Below the open lower throat of a vertical tube furnace, a plate must carry the lower flange of an optional work tube: 100 N on four M6 screws on a 180 mm circle, at 45° to the furnace's sides, round a 150 mm opening. From the bore's axis, with x toward the door, it rests on two 25 mm posts at x = -49, y = ±146, gripped between clamp collars 45 mm across, and on an M16 stud at x = 109, y = 0, between nuts. It is reset in height by hand, must stay within the furnace's outline, x = -205 to 250 and y = ±240, and stands indoors in sight of the operator; the yearly need is 60.

Three supports make a triangle, and a plate on three points can't rock. The outline follows them: a triangle with 22 mm corner radii, laser-cut from 5 mm stainless 304. The steel is passivated and left bare, because collars and nuts that are moved along the posts would chip paint.

The post holes are 26 mm, which leaves 0.5 mm all round for sliding the plate up and down. Each 45 mm collar still lies wholly on the plate. The stud's hole is 17.5 mm.

Round the opening the plate is narrowest at the edge beside the two posts, where a 12 mm strip is left. Each post there carries 34.5 N. If that strip took all the bending, (34.5 N x 146 mm - 50 N x 63.6 mm) / 50 mm³ = 37 N/mm², which 304 bears easily.

The flange's M6 threads are tapped straight into the plate, where 5 mm gives five turns, so no loose nuts are needed underneath.

CAD program (build123d, mm):

```python
"""Support plate."""

import math
from build123d import *

Z = Vector(0, 0, 1)
POST_D = 25
LONG_POSTS, SHORT_POST = [(-49, -146), (-49, 146)], (109, 0)
STUD_D = 16
SUPPORT_T = 5
SUPPORT_BORE = 150
FLANGE_CIRCLE = 180  # four M6 for the plate that carries a work tube's lower flange
FLANGE_SCREWS = [(FLANGE_CIRCLE / 2 * math.cos(math.radians(a)), FLANGE_CIRCLE / 2 * math.sin(math.radians(a))) for a in range(45, 360, 90)]
SUPPORT_OUTLINE, SUPPORT_R = [(-87, -212), (156, 0), (-87, 212)], 22
UPWARD = (Align.CENTER, Align.CENTER, Align.MIN)
CUT = Mode.SUBTRACT


def rods(starts, way, d, length, mode=Mode.ADD):
    with Locations(*[Plane(start, z_dir=way) for start in starts]):
        Cylinder(d / 2, length, align=UPWARD, mode=mode)


def disc(d, z0, z1, at=((0, 0),), mode=Mode.ADD):
    rods([(x, y, z0) for x, y in at], Z, d, z1 - z0, mode)


def bore(d, z0, z1, at=((0, 0),)):
    disc(d, z0, z1, at, CUT)


with BuildPart() as p:
    with BuildSketch() as outline:
        Polygon(*SUPPORT_OUTLINE, align=None)
        fillet(outline.vertices(), SUPPORT_R)
    extrude(amount=SUPPORT_T)
    bore(SUPPORT_BORE, 0, SUPPORT_T)
    bore(6, 0, SUPPORT_T, FLANGE_SCREWS)
    bore(POST_D + 1, 0, SUPPORT_T, LONG_POSTS)
    bore(STUD_D + 1.5, 0, SUPPORT_T, [SHORT_POST])

result = p.part
```
